One phase of a three-phase motor winding, 30,000 a year. Heights run from the core's underside, angles from the phase's first tooth.
- Core: 15.75 mm high, twelve teeth 2.5 mm wide over their insulation. Slots run from radius 7.05 to the pole shoes at 10.6.
- The phase fills the teeth at 0°, 30°, 180° and 210°, wound in the senses +, −, −, +. The other phases fill the rest alike, and their wire must still pass between finished coils.
- Each turn gives about 0.53 mN m per ampere of crest current. The motor needs 150 mN m from at most 8 A, and carries 1.85 A rms continuously.
- Below: a 12.2 mm foot in the middle, and a board with its top at −4.7 and underside at −6.3.
- The ends pass through 0.9 mm holes at radius 11.5, at 4.5° and 235.5°. The board is bonded to a floor, which has pockets 0.6 mm deep under these holes.

150 / 8 / 0.53 = 35.4, so the phase needs 36 turns, nine on each tooth. I use one enamelled copper wire for all four teeth, wound in place, so there are no joints between coils. At 0.5 mm the wire runs at 9.4 A/mm² continuously.

The nine turns lie in two layers, six and three. The second layer sits in the grooves of the first, at the outer end where the slot is widest. A fourth turn there would leave less than 0.1 mm to the neighbouring coil.

Under the core, the wires must cross without meeting. Start and finish run outward 3.4 mm below it, and the links between teeth run 4 mm below, still clear of the board. The link to the far pair bends round the foot on a 6.5 mm radius. Both ends turn down through the board and stand 0.2 mm out beneath it for soldering.

The model, in build123d:

```python
"""Coil. The winding of one phase."""

from math import sqrt
from build123d import *

FLOOR_H = 6.2  # the board's underside; this and STACK_Z, the core's underside, count from the motor's mounting face
TEETH = 12
SHEET, SHEETS = 0.35, 45
STACK_L = SHEET * SHEETS
STACK_Z = 12.5
TOOTH_W = 2.2
SHOE_X = 10.75  # underside of the pole shoes
COAT = 0.15  # slot insulation
PHASE_TEETH = ((0, 1), (1, -1), (6, -1), (7, 1))  # each tooth and the sense of its turns
WIRE_D = 0.5
WIRE_PITCH = 0.53  # over the enamel
LAYER_PITCH = WIRE_PITCH * sqrt(3) / 2  # the second layer lies in the grooves of the first
LAYER_TURNS = (6, 3)  # wherever the wire has to pass the neighbouring coil, the lane is wider than the wire
LAST_TURN_X = SHOE_X - COAT - WIRE_PITCH / 2
FIRST_LAYER_Y = TOOTH_W / 2 + COAT + WIRE_PITCH / 2
LEAD_R = 0.75  # bends between the coils and at the ends
END_TURN_RISE = 1.4  # how much further down the second layer's legs run, per mm that it stands off the first, where its turns cross the first one's
LEAD_DROP = 3.4  # start and finish run out to the board's edge this far under the stack, past the end turns
LINK_DROP = 4  # the wire runs from coil to coil beneath them
CROSSOVER_R, CROSSOVER_CORNER = 6.5, (7.7, 119)  # round the foot to the far pair: its bend, and the bend's corner as radius and angle
JOINT_R = 11.5  # the ends enter the board here, where a soldering tip reaches them from above, beside the stack
START_TURN, FINISH_TURN = 4.5, 235.5  # from the first tooth
TAIL_L = 0.2  # under the board


def polar(r, angle, z=0.0):
    return Vector(r, 0, z).rotate(Axis.Z, angle)


def coil_turns():
    """(x, y) of each turn beside its tooth: the first layer runs out from the yoke, the second back."""
    turns = []
    for layer, count in enumerate(LAYER_TURNS):
        steps = [k + 0.5 for k in range(count)] if layer % 2 else range(count)[::-1]
        turns += [(LAST_TURN_X - step * WIRE_PITCH, FIRST_LAYER_Y + layer * LAYER_PITCH) for step in steps]
    return turns


def tooth_path(sense):
    """Centre line of the turns on one tooth, from the top of the first leg to the top of the last; z = 0 is the stack's underside."""
    high, turns = STACK_L + COAT, [(x, sense * y) for x, y in coil_turns()]
    with BuildLine() as path:
        for (x, y), (x_next, y_next) in zip(turns, turns[1:]):
            # The wire steps on at the board's end, where each layer stands off the last
            cross = -COAT - END_TURN_RISE * (abs(y + 3 * y_next) / 4 - FIRST_LAYER_Y)
            TangentArc((x, y, high), (x, -y, high), tangent=(0, 0, 1))
            Line((x, -y, high), (x, -y, cross))
            TangentArc((x, -y, cross), (x_next, y_next, cross), tangent=(0, 0, -1))
            Line((x_next, y_next, cross), (x_next, y_next, high))
        TangentArc((x_next, y_next, high), (x_next, -y_next, high), tangent=(0, 0, 1))
    return path.wire()


def coil_path():
    """Centre line of one phase, from its start under the board round its four teeth to its finish."""
    high, tail = STACK_L + COAT, FLOOR_H - TAIL_L - STACK_Z
    (x_first, y_first), *_, (x_last, y_last) = coil_turns()
    wound = {sense: tooth_path(sense) for sense in (1, -1)}
    levels = [-LEAD_DROP, *[-LINK_DROP] * (len(PHASE_TEETH) - 1), -LEAD_DROP]
    corners = [polar(JOINT_R, START_TURN, z) for z in (tail, -LEAD_DROP)]
    with BuildLine() as path:
        for (tooth, sense), comes, leaves in zip(PHASE_TEETH, levels, levels[1:]):
            angle, radii = tooth * 360 / TEETH, [LEAD_R, LEAD_R]
            if tooth == TEETH // 2:
                corners.append(polar(*CROSSOVER_CORNER, comes))
                radii.insert(1, CROSSOVER_R)
            FilletPolyline(*corners, *[Vector(x_first, sense * y_first, z).rotate(Axis.Z, angle) for z in (comes, high)], radius=radii)
            add(wound[sense].rotate(Axis.Z, angle))
            corners = [Vector(x_last, -sense * y_last, z).rotate(Axis.Z, angle) for z in (high, leaves)]
        FilletPolyline(*corners, *[polar(JOINT_R, FINISH_TURN, z) for z in (-LEAD_DROP, tail)], radius=LEAD_R)
    return path.wire()


path = coil_path()
with BuildPart() as coil:
    with BuildSketch(Plane(path @ 0, z_dir=path % 0)):
        Ellipse(WIRE_D / 2, WIRE_D / 2)
    sweep(path=path)

result = coil.part
```
